The hand of a wafer robot swivels on a fixed post at the end of the arm. Design that post.

With z 0 at the land it stands on, two 6800 bearings (10 × 19 × 5) sit round it at z 0 to 5 and z 10 to 15. Their outer rings are in the hand's hub. Their inner rings, 12.9 mm outside, belong to the post, and the lower one stands on the same land. The upper one has to be kept from rising. The land has a countersunk hole for an M5 screw from below, through 5 mm of metal. The hand's underside passes at z 17.

Hand and wafer together weigh 10 N, centred 150 mm from the axis. There must be no play. It works in clean air above open pods. 40 a year.

Play at the wrist shows up many times larger at the wafer, so both inner rings are pressed on. The journal is 10.006 mm, a few microns over the bearings' bore.

The overhung hand makes 1.5 N m. With the bearings' middles 10 mm apart, each takes about 150 N. The post, 10 mm with a 5 mm thread up its middle, sees 16 MPa.

A head of 12.6 × 1.5 mm sits on the upper inner ring and keeps it down. It is smaller than the ring's 12.9, so it cannot rub on the outer one. It ends at z 16.5, which leaves 0.5 under the hand.

The M5 thread is blind and stops below the head, so nothing can work up through it toward the wafers. A 0.5 mm lead at the foot starts the lower bearing. Every face but those of the head's slot is round, so it is turned in 303 stainless, then slotted, deburred and passivated. Paint or anodising would spoil the press fit.

A plain head would leave nothing to hold the post by while its screw is tightened. It turns freely in the bearings, and for each newton of the screw's pull the thread drags it round with about 0.5 N mm, which is about all that the friction under its foot resists. So the head has a slot 1.6 mm wide and 1 mm deep across its top, where a 1.2 × 8 mm screwdriver holds it before the hand is screwed to its hub. Under the slot 0.5 mm of the head is left over the ring.

CAD program (CadQuery, mm):

```python
"""Wrist post. Here the land that it stands on is at z = 33, and the screw's head bears at z = 28."""

import cadquery as cq

FOREARM_Z = (28, 46)
PITCH = {2: 0.4, 2.5: 0.45, 3: 0.5, 4: 0.7, 5: 0.8, 6: 1, 8: 1.25, 16: 2}


def tap_blind(body, d, length, level, grip, past=2, drill=3):
    """Blind tapped holes: the thread runs so many pitches past the screw, and the drill so many more."""
    thread = (
        cq.Workplane("XY", origin=(0, 0, level + grip))
        .circle(d / 2)
        .extrude(length - grip + past * PITCH[d])
    )
    bore = (
        cq.Workplane("XY", origin=(0, 0, level + length))
        .circle(round(d - PITCH[d], 1) / 2)
        .extrude((past + drill) * PITCH[d])
    )
    return body.cut(thread).cut(bore)


BEARINGS = {"608": (8, 22, 7), "688": (8, 16, 5), "6800": (10, 19, 5), "6804": (20, 32, 7)}
JOURNALS = {number: inside + 0.006 for number, (inside, _, _) in BEARINGS.items()}  # k5

journal = JOURNALS["6800"] / 2
piece = (
    cq.Workplane("XZ")
    .polyline([(0, 33), (4.5, 33), (journal, 33.5), (journal, 48), (6.3, 48), (6.3, 49.5), (0, 49.5)])
    .close()
    .revolve(360, (0, 0, 0), (0, 1, 0))
)
piece = tap_blind(piece, d=5, length=12, level=FOREARM_Z[0], grip=5)

# A screwdriver in this slot, 1 deep, holds the post while its screw is tightened.
slot = cq.Workplane("XY", origin=(0, 0, 49.5 - 1)).rect(14, 1.6).extrude(2)
piece = piece.cut(slot)

result = piece
```
